Two equal drives meet at right angles in a robot's upper arm, and one piece must hold both. Each is 56 mm across, with a 44 mm nose 6.5 mm long, four M3 threads on 50 mm round it, and a body 42 mm long behind its shoulder. Its output face stands 7.5 mm ahead of the shoulder, and a 13 mm pilot on that face reaches 2 mm further. From the point where their axes cross, y backward and z up, the roll drive lies along y with its shoulder at y = -19.5, facing forward. The yaw drive lies along z with its shoulder at z = -96.5, facing down. Ahead of y = -26.6 a shoulder cover swings past, up to 36 mm below the roll axis and lower towards the sides. The arm's sleeve, screwed to this piece, leaves 33 mm ahead and 29 mm to each side. Each drive peaks at 28.6 N m, and the hand carries 2 kg, 520 mm down the arm. Build rate: 100 a year.

Both drives must go in after the piece is made, so neither can be enclosed. I mill a ring for each from one block of 7075-T6 and join them by a half tube round the front of the yaw drive.

The yaw drive's room is 56.8 mm across and 55 mm high, so the drive enters from behind and then drops its nose into a 7 mm ring. The half tube is 3.9 mm thick in front, which is what the sleeve allows, and thins towards its edges.

Between the drives the metal forms a saddle under the roll drive, 13 mm deep at its thinnest. It carries the arm's bending into the roll ring. That ring is 6.5 mm thick and ends at y = -26, just behind the swinging cover. Forward of y = -24 the half tube is cut away for the same cover, above z = -42 in the middle and from lower down at the sides.

Slots 3 mm deep in both rings take the 3 mm screw heads whole. They leave 4 mm under the heads in the yaw ring, but 3.5 mm in the thinner roll ring: with 4 mm there too, the heads would stand out 0.5 mm and come within 0.1 mm of the swinging cover, which is too little. Flush with the ring, they clear it by 0.6 mm. Threads in the half tube and saddle hold the sleeve.

CAD program (build123d, mm):

```python
"""Upper arm bracket. The roll drive's ring and saddle, on a half tube round the front of the yaw drive."""

import math
from functools import partial
from typing import NamedTuple
from build123d import *

HIP_X = 107  # middle of the pelvis to the hip roll axis
THIGH_Y = -8  # the thigh turns ahead of the hip pitch axis
KNEE_Y, THIGH = 12, 332
SHIN = 303
CROSS, WAIST_PINS = 15, 15  # between the two pins of an ankle's cross, and of the waist's
WAIST_Z = 136  # waist roll pin above the hips
SHOULDER_X, SHOULDER_Z = 147, 295  # from the waist pitch pin
NECK_Z = 373
ELBOW_Y, UPPER_ARM = -10, 207
FOREARM = 162  # elbow to the wrist pitch axis
CARPUS = 54  # between the two wrist axes
SIDES = {"left": 1, "right": -1}
X, Y, Z = Vector(1, 0, 0), Vector(0, 1, 0), Vector(0, 0, 1)


class MainAxis(NamedTuple):
    """A main axis: the link it stands on, the link it moves, its place on the first, its direction, and its range from upright."""
    on: str
    moves: str
    at: tuple
    way: Vector
    low: int
    high: int


AXES = {
    "waist yaw": MainAxis("pelvis", "waist", (0, 0, WAIST_Z), Z, -90, 90),
    "waist roll": MainAxis("waist", "waist cross", (0, 0, 0), Y, -20, 20),
    "waist pitch": MainAxis("waist cross", "torso", (0, 0, WAIST_PINS), X, -25, 25),
    "neck yaw": MainAxis("torso", "neck", (0, 0, NECK_Z), Z, -60, 60),
    "neck pitch": MainAxis("neck", "head", (0, 0, 0), X, -25, 25),
}
for side, s in SIDES.items():
    for name, on, moves, at, way, low, high in (
        ("hip pitch", "pelvis", "hip", (s * HIP_X, 0, 0), -X, -120, 120),
        ("hip roll", "hip", "upper thigh", (0, 0, 0), -Y * s, -30, 120),
        ("hip yaw", "upper thigh", "thigh", (0, THIGH_Y, 0), Z * s, -90, 90),
        ("knee", "thigh", "shin", (0, KNEE_Y - THIGH_Y, -THIGH), X, 0, 150),
        ("ankle pitch", "shin", "ankle", (0, 0, -SHIN), -X, -50, 40),
        ("ankle roll", "ankle", "foot", (0, 0, -CROSS), -Y * s, -25, 25),
        ("shoulder pitch", "torso", "shoulder", (s * SHOULDER_X, 0, SHOULDER_Z), -X, -90, 190),
        ("shoulder roll", "shoulder", "upper arm", (0, 0, 0), -Y * s, -10, 150),
        ("arm yaw", "upper arm", "arm", (0, 0, 0), Z * s, -120, 120),
        ("elbow", "arm", "forearm", (0, ELBOW_Y, -UPPER_ARM), -X, 0, 130),
        ("forearm roll", "forearm", "wrist", (0, -ELBOW_Y, -FOREARM), Z * s, -110, 110),
        ("wrist pitch", "wrist", "carpus", (0, 0, 0), Y * s, -70, 70),
        ("wrist yaw", "carpus", "hand", (0, 0, -CARPUS), -X, -60, 60),
    ):
        AXES[f"{side} {name}"] = MainAxis(on if on in ("pelvis", "torso") else f"{side} {on}", f"{side} {moves}", at, way, low, high)
HEAD = (Align.CENTER, Align.CENTER, Align.MAX)
PITCH = {2: 0.4, 2.5: 0.45, 3: 0.5, 4: 0.7, 5: 0.8, 6: 1}  # ISO coarse threads
CLEARANCE = {2: 2.4, 2.5: 2.9, 3: 3.4, 4: 4.5, 5: 5.5, 6: 6.6}  # ISO 273 medium
LEAD_IN = 0.4
FAR = 400


def seat(point, way, across=None):
    """A place whose z points along way and whose x points along across."""
    return Location(Plane(point, x_dir=across or (Y if abs(Vector(way).X) > 0.9 else X), z_dir=way))


def circle(place, d, count, z=0):
    """Places on a bolt circle, half a step off its x axis."""
    return [place * Rot(0, 0, (k + 0.5) * 360 / count) * Pos(d / 2, 0, z) for k in range(count)]


def rounded(*corners):
    """Circles (u, v, r) that round the corners (u, v, r) of an anticlockwise outline; hollow corners get a negative r."""
    circles = []
    for before, (u, v, *r), after in zip(corners[-1:] + corners[:-1], corners, corners[1:] + corners[:1]):
        a, b = (Vector(p[0] - u, p[1] - v).normalized() for p in (before, after))
        radius = r[0] if r else 0
        centre = Vector(u, v) + (a + b) * (radius / abs(a.cross(b).Z))
        circles.append((centre.X, centre.Y, math.copysign(radius, b.cross(a).Z)))
    return circles


def oblong(u0, u1, v0, v1, r=0):
    return rounded((u0, v0, r), (u1, v0, r), (u1, v1, r), (u0, v1, r))


def outline(axis, level, circles):
    """The face inside a belt that runs anticlockwise round circles (u, v, r). Across x, u and v are y and z; across y, x and z; across z, x and y."""
    lift = lambda p: {"x": Vector(level, p.X, p.Y), "y": Vector(p.X, level, p.Y), "z": Vector(p.X, p.Y, level)}[axis]
    if len(circles) == 1:
        return Face(Wire.make_circle(circles[0][2], Plane(lift(Vector(*circles[0][:2])), z_dir={"x": X, "y": Y, "z": Z}[axis])))
    runs = []
    for (u, v, r), (p, q, t) in zip(circles, [*circles[1:], circles[0]]):
        out = math.atan2(q - v, p - u) - math.acos((r - t) / math.hypot(p - u, q - v))
        normal = Vector(math.cos(out), math.sin(out))
        runs.append((Vector(u, v) + normal * r, Vector(p, q) + normal * t, out))
    edges = []
    for (u, v, r), (_, arrive, came), (leave, end, goes) in zip(circles, runs[-1:] + runs[:-1], runs):
        if (arrive - leave).length > 1e-5:
            half = came + ((goes - came) % math.tau if r > 0 else -((came - goes) % math.tau)) / 2
            edges.append(Edge.make_three_point_arc(lift(arrive), lift(Vector(u + r * math.cos(half), v + r * math.sin(half))), lift(leave)))
        if (end - leave).length > 1e-5:
            edges.append(Edge.make_line(lift(leave), lift(end)))
    return Face(Wire(edges))


def pad(axis, low, high, circles, mode=Mode.ADD):
    """Extrudes an outline along an axis from low to high."""
    return extrude(outline(axis, low, circles), high - low, dir={"x": X, "y": Y, "z": Z}[axis], mode=mode)


pocket = partial(pad, mode=Mode.SUBTRACT)
trim = partial(pad, mode=Mode.INTERSECT)


def chamfered(profile):
    """The corners (r, z) of a profile; a third number chamfers that corner."""
    points = []
    for before, (r, z, *size), after in zip(profile[-1:] + profile[:-1], profile, profile[1:] + profile[:1]):
        for other in (before, after) if size else ():
            step = size[0] / math.hypot(other[0] - r, other[1] - z)
            points.append((r + (other[0] - r) * step, z + (other[1] - z) * step))
        points += [] if size else [(r, z)]
    return points


def turned(profile, places=(Location(),), mode=Mode.ADD):
    """Revolves a profile about the z axis of each place."""
    section = Face(Wire.make_polygon([(r, 0, z) for r, z in chamfered(list(profile))]))
    solid = revolve(section, Axis.Z, mode=Mode.PRIVATE)
    add([place * solid for place in places], mode=mode)


def holes(places, d, depth):
    """Plain holes down from each place."""
    with Locations(*places):
        Cylinder(d / 2, depth, align=HEAD, mode=Mode.SUBTRACT)


def tapped(places, d, depth):
    """Blind threads down from each place, drilled two pitches further and ending in the drill's point."""
    core, floor = (d - PITCH[d]) / 2, depth + 2 * PITCH[d]
    turned([(0, 0), (0, -floor - core * math.tan(math.radians(20))), (core, -floor), (core, -depth), (d / 2, -depth), (d / 2, 0)], places, Mode.SUBTRACT)


def bored(place, d, depth):
    """A seat through a plate, with a lead-in at its mouth."""
    turned([(0, 0), (0, -depth), (d / 2, -depth), (d / 2, -LEAD_IN), (d / 2 + LEAD_IN, 0)], [place], Mode.SUBTRACT)


SCREW_HEADS = {  # across, high, hexagon key
    "ISO4762": {2: (3.8, 2, 1.5), 2.5: (4.5, 2.5, 2), 3: (5.5, 3, 2.5), 4: (7, 4, 3), 5: (8.5, 5, 4)},
    "ISO7380": {2.5: (4.7, 1.4, 1.5), 3: (5.7, 1.65, 2), 4: (7.6, 2.2, 2.5), 5: (9.5, 2.75, 3), 6: (10.5, 3.3, 4)},
    "ISO10642": {2: (4.48, 1.24, 1.3), 3: (6.72, 1.86, 2), 4: (8.96, 2.48, 2.5), 5: (11.2, 3.1, 3)},
    "TAPPING": {2.2: (4.2, 1.83, 1.5), 2.9: (5.5, 2.41, 2)},
}
CAP, BUTTON, SUNK, TAPPING = SCREW_HEADS
SPIGOT = 2  # height of an output's pilot
BALL_WIDTH = 5
SEAL_WIDTH = 3
INSULATOR = 0.5
GEAR_EFFICIENCY = 0.85


class BoltFace(NamedTuple):
    """A bolt circle round a pilot."""
    pilot: float
    across: float
    thread: float
    count: int


class Drive(NamedTuple):
    name: str
    outside: float
    plate: float  # thickness of the link's ring under the screw heads
    face: float  # shoulder to the output face
    mount: BoltFace
    output: BoltFace
    bore: float  # cable way
    roller: tuple = ()  # crossed roller bearing: bore, outside, width
    flanges: tuple = ()  # thickness of the bearing cap's and of the ring gear's
    gear: tuple = ()  # length of the ring gear, diameter of its tail, ratio
    motor: tuple = ()  # outside, stack, end winding, stator bore, rotor bore, bare rim
    ball: tuple = ()  # rear rotor bearing: number, bore, outside
    front: tuple = ()  # front rotor bearing: number, bore, outside, width
    board: tuple = ()  # name, diameter, screw circle, height of the plugs' leads
    rating: tuple = ()  # motor: N m all day, N m peak, rpm
    grams: tuple = ()  # stator, rotor, ring gear, carrier with discs, shaft, crossed roller bearing

    stack_top = property(lambda d: -d.gear[0] - 1 - d.motor[2])
    stack_end = property(lambda d: d.stack_top - d.motor[1])
    back = property(lambda d: d.stack_end - d.motor[2] - 2.5)  # the board's face toward the motor
    case_end = property(lambda d: d.back + INSULATOR)
    case_top = property(lambda d: -sum(d.flanges))
    rear_ball = property(lambda d: d.back + 6)
    lip_seal = property(lambda d: 0.5 - d.gear[0] - SEAL_WIDTH)
    front_ball = property(lambda d: d.lip_seal - d.front[3])
    web_top = property(lambda d: d.front_ball - 0.5)  # the shaft's shoulder
    web = property(lambda d: max(d.web_top - 8, d.rear_ball + BALL_WIDTH + 0.5))
    carrier_top = property(lambda d: d.roller[2] - 2.3)  # short of the output flange, which so clamps the narrowest inner ring too
    race = property(lambda d: (d.roller[0] + d.roller[1]) / 2)
    tube = property(lambda d: d.bore + 1)
    board_bore = property(lambda d: d.bore + 4)
    dowel = property(lambda d: d.mount.thread)
    roller_press = property(lambda d: 0.04 if d.roller[1] > 50 else 0.03)  # lasts to 50 K of warming
    cover_seat = property(lambda d: d.motor[0] + 2)
    seal = property(lambda d: {17: 23, 12: 16}[d.front[1]])
    bush = property(lambda d: min(d.output.pilot - 3, 20))
    lead_circle = property(lambda d: min(d.board[1] - 2.2, d.motor[0] - 8))
    recess = property(lambda d: d.board[2] - 4)  # in the end cover, for both magnets and their sensors
    pole_ring = property(lambda d: d.recess - 4)  # outside of the rotor's encoder ring
    sensors = property(lambda d: (d.pole_ring / 2 + 0.2, d.bore / 2 + 4.4))  # radius of the rotor's and of the output's
    rated = property(lambda d: round(d.rating[0] * d.gear[2] * GEAR_EFFICIENCY, 1))
    peak = property(lambda d: round(d.rating[1] * d.gear[2] * GEAR_EFFICIENCY, 1))
    speed = property(lambda d: round(d.rating[2] * 6 / d.gear[2]))


ARM_BOARD = ("Arm driver board", 52, 33, 2.4)
SMALL = Drive("Small", 56, 4, 7.5, BoltFace(44, 50, 3, 4), BoltFace(13, 21, 4, 4), 5, (30, 41, 5), (2.5, 4.5), (15, 22, 28), (50, 14, 4, 35, 26, 1.6), (6800, 10, 19), (6701, 12, 18, 4),
              ARM_BOARD, (0.42, 1.2, 3800), (112, 49, 84, 72, 17, 22))


class Station(NamedTuple):
    """Where a drive sits: its size, its output face on the link that holds it, and the same face on the link that it turns."""
    drive: Drive
    fixed: Location
    moving: Location
    thick: float  # of the turned link, under the screw heads
    clock: float = 0  # where its rim socket points
    setting: float = 0  # of cap and ring gear on the housing; at 0 the rim socket lies midway between two mount screws

    shoulder = property(lambda t: t.fixed * Pos(0, 0, -t.drive.face))
    bolted = property(lambda t: t.shoulder * Rot(0, 0, t.clock + t.setting))


def station(drive, joint, point, way, across, thick, clock=0, setting=0):
    return Station(drive, seat(point, way, across), seat(Vector(point) - Vector(AXES[joint].at if joint else point), way, across), thick, clock, setting)


def mount_face(t, thick=None):
    """The bore and bolt circle by which a link holds a drive; in a thicker ring the screws' heads lie in slots."""
    d = t.drive
    bored(t.shoulder * Rot(180, 0, 0), d.mount.pilot, thick or d.plate)
    holes(circle(t.bolted, d.mount.across, d.mount.count, d.plate), CLEARANCE[d.mount.thread], d.plate)
    if thick:
        r, half = SCREW_HEADS[CAP][d.mount.thread][0] / 2 + 0.5, (d.outside - d.mount.pilot) / 4
        cut(*[p * prism("z", d.plate, thick, [(-half - 1, 0, r), (half, 0, r)]) for p in circle(t.bolted, d.mount.across, d.mount.count)])


def drive_room(t):
    """The round room in which a crescent of the link passes a drive, and in which the drive is lifted over its ring."""
    return t.shoulder * Rot(180, 0, 0), t.drive.outside + 0.8, t.drive.face + SPIGOT - t.drive.back + 5


def crescent(t):
    place, d, long = drive_room(t)
    holes([place * Pos(0, 0, long)], d, long)


ARM_ROLL_FACE = -27
ARM_FACE = -104
SHOULDER_ROLL = station(SMALL, "left shoulder roll", (0, ARM_ROLL_FACE, 0), -Y, -X, 5, 90)
ARM_YAW = station(SMALL, "left arm yaw", (0, 0, ARM_FACE), -Z, Y, 5, -90)
ARM_RING = ARM_FACE + SMALL.face
TUBE_OUT, TUBE_EDGE, ARM_RING_THICK = 32.3, -10.5, 7  # a half tube that passes a small drive, from the drive's axis; the ring at its end
UPPER_ARM_SCREWS = [seat((0, -TUBE_OUT, z), -Y) for z in (-60, -86)]
SHOULDER_SCREWS = [seat((x, TUBE_EDGE, -35), Y) for x in (-19, 19)]


def prism(axis, low, high, circles):
    return Solid.extrude(outline(axis, low, circles), {"x": X, "y": Y, "z": Z}[axis] * (high - low))


def cut(*tools):
    add(list(tools), mode=Mode.SUBTRACT)


ring_back, r, edge, under = ARM_ROLL_FACE + SMALL.face, SMALL.outside / 2, TUBE_EDGE, ARM_RING - ARM_RING_THICK
ring_front, roof = ring_back - ARM_RING_THICK + 0.5, ARM_RING + drive_room(ARM_YAW)[2]
tube = [(x, edge, TUBE_OUT + edge) for x in (-6, 6)]
with BuildPart() as part:
    pad("z", under, roof + 9, tube)
    trim("z", under, 0, oblong(-FAR, FAR, -FAR, edge))
    pocket("y", -FAR, ring_front + 2, [(-40, -55, 0), (0, roof - 0.5, 0), (40, -55, 0), (40, 0, 0), (-40, 0, 0)])  # the cowl's ear swings past
    pad("y", ring_front + 2, edge, [(0, 0, r), (3 - r, roof + 9, 0), (r - 3, roof + 9, 0)])
    pocket("y", ring_back, edge, [(0, 0, r + 0.4)])
    pocket("y", ring_back, edge, oblong(-r - 1, r + 1, -14, r))
    pad("y", ring_front, ring_back, [(0, 0, r)])
    pad("z", under, ARM_RING, [*tube, (0, 0, r)])
    crescent(ARM_YAW)
    holes(UPPER_ARM_SCREWS, 3, TUBE_OUT - r)
    tapped(SHOULDER_SCREWS, 3, 7)
    mount_face(SHOULDER_ROLL._replace(drive=SMALL._replace(plate=3.5)), ring_back - ring_front)  # sets the screws' heads flush, clear of the cowl's ear
    mount_face(ARM_YAW, ARM_RING_THICK)

result = part.part
```
